Three microswitches tell a transfer switch's controller whether the main shaft stands at I, 0 or II, 90° apart. One cam works all three. Distances count backward from the drive plate and outward from the shaft.
- The rollers stand at 0° and 90° to either side. Each is 4.8 in diameter, 3 wide and centred 3.2 behind the plate.
- A free roller reaches in to radius 9.0. Its switch trips at 11.0 and bottoms at 11.8.
- At each position only that position's switch may be pressed. Midway two are pressed, and the one being left opens 12° to 16° before the shaft arrives, depending on which way it turns, as the rollers swing on levers.
- The shaft is 7.96 in diameter, with a flat 3 from its axis that begins at 4.5. A clip on the shaft sits right behind 10.
- A shaft bush of 12 diameter stands out 4 behind the plate.
- 20,000 a year, for 6,000 cycles without regreasing.

A single wide lobe serves all three switches, because they stand 90° apart round it. It extends 70° to each side, with flanks that fall over a further 27°. At I, 0 and II one roller is on the crest and the other two are free; midway, two are pressed.

The crest has a radius of 11.5. That is 0.5 beyond the point where a switch trips and 0.3 short of where it bottoms. The base, at 7.8, stays 1.2 clear of a free roller, though a flank comes within about 0.1.

The bush stands in the same plane as the rollers, so the cam is a dish that fits over it, with 0.3 round the bush and 0.5 behind. The dish's wall is 1.5, but on the flanks it thins to about 1.0 near the crest.

Acetal suits rollers that run on it with little grease, and moulding gives the profile without machining. The D-shaped bore is 0.09 smaller than the shaft, so the cam sits without play. Its hub ends at 10, against the clip. Bore and flat engage over 5.5.

CAD program (OpenSCAD, mm):

```openscad
// Index cam. Z = 0 is the drive plate's rear face, and backward is -Z; the lobe points to +Y.

$fn = 96;

DRAFT = 0.5;
WALL = 2;
// radii of a moulding's inside corners, and at the foot of its ribs and bosses
BLEND = 0.8;
ROOT = 0.5;
LOADED_TIGHT = 0.09;
SHAFT_D = 8;
SHAFT_START = -13;
SHAFT_FLAT = 7;
SHAFT_PLAY = 0.04;
INDEX_R = 7.8;
INDEX_FACE = -1;
INDEX_T = 5.5;
INDEX_WALL = 1.5;
INDEX_HUB_Z = -10;
// the switch being left opens 12 to 16 degrees before the next position; at a position the others stand free
LOBE_R = 11.5;
LOBE_ANGLE = 70;
LOBE_FLANK = 27;

back = INDEX_FACE - INDEX_T;
eps = 0.01;
slice = 0.001;  // thickness of the sections that a hull joins

function polar(r, a) = r * [cos(a), sin(a)];

// A convex outline, drafted backward from start to end. Edge rounds its far edges.
module stand(start, end, edge = 0) {
    depth = start - end;
    centre = depth - edge;
    inset = centre * tan(DRAFT) + edge / cos(DRAFT);
    steps = 12;
    sections = edge > 0
        ? [for (i = [0:steps])
            let (a = DRAFT + (90 - DRAFT) * i / steps)
            [inset - edge * cos(a), centre + edge * sin(a)]]
        : [[depth * tan(DRAFT), depth]];

    translate([0, 0, start])
        rotate([180, 0, 0])
            hull() {
                linear_extrude(slice) children();
                for (s = sections)
                    translate([0, 0, s[1] - slice])
                        linear_extrude(slice) offset(delta = -s[0]) children();
            }
}

// One wide lobe, its straight flanks running on into the base circle.
module lobe_outline(base_r, lobe_r) {
    flank = LOBE_ANGLE + LOBE_FLANK;
    steps = 56;
    tip = polar(lobe_r, 270 + LOBE_ANGLE);
    foot = polar(base_r, flank - 90);
    inner = foot + (foot - tip) / 2;
    offset(r = BLEND) offset(delta = -BLEND)
        polygon(concat(
            [for (i = [0:steps])
                polar(lobe_r, 270 - LOBE_ANGLE + 2 * LOBE_ANGLE * i / steps)],
            [inner, [-inner[0], inner[1]]]
        ));
}

// A base circle and one wide lobe with straight flanks, seen from behind with the lobe downward.
module index(base_r, lobe_r, start, end, edge = 0) {
    stand(start, end, edge) circle(base_r);
    stand(start, end, edge) lobe_outline(base_r, lobe_r);
}

// A drafted circle, extruded backward from start to end. Root flares its foot.
module boss(diameter, start, end, root) {
    r = diameter / 2;
    height = start - end;
    flare = r - root * tan(DRAFT) + root / cos(DRAFT);
    steps = 16;
    translate([0, 0, start])
        rotate([180, 0, 0])
            rotate_extrude()
                polygon(concat(
                    [[0, -eps], [flare, -eps]],
                    [for (i = [0:steps])
                        [flare, root] + polar(root, 270 - (90 - DRAFT) * i / steps)],
                    [[r - height * tan(DRAFT), height], [0, height]]
                ));
}

difference() {
    union() {
        index(INDEX_R, LOBE_R, INDEX_FACE, back);
        boss(SHAFT_D + 2 * WALL + 0.4, back, INDEX_HUB_Z, BLEND);
    }
    index(INDEX_R - INDEX_WALL, LOBE_R - INDEX_WALL, INDEX_FACE + eps, back + WALL, edge = ROOT);
    translate([0, 0, SHAFT_START])
        linear_extrude(-SHAFT_START)
            difference() {
                circle((SHAFT_D - SHAFT_PLAY - LOADED_TIGHT) / 2);
                translate([SHAFT_FLAT, 0]) square(SHAFT_D, center = true);
            }
}
```
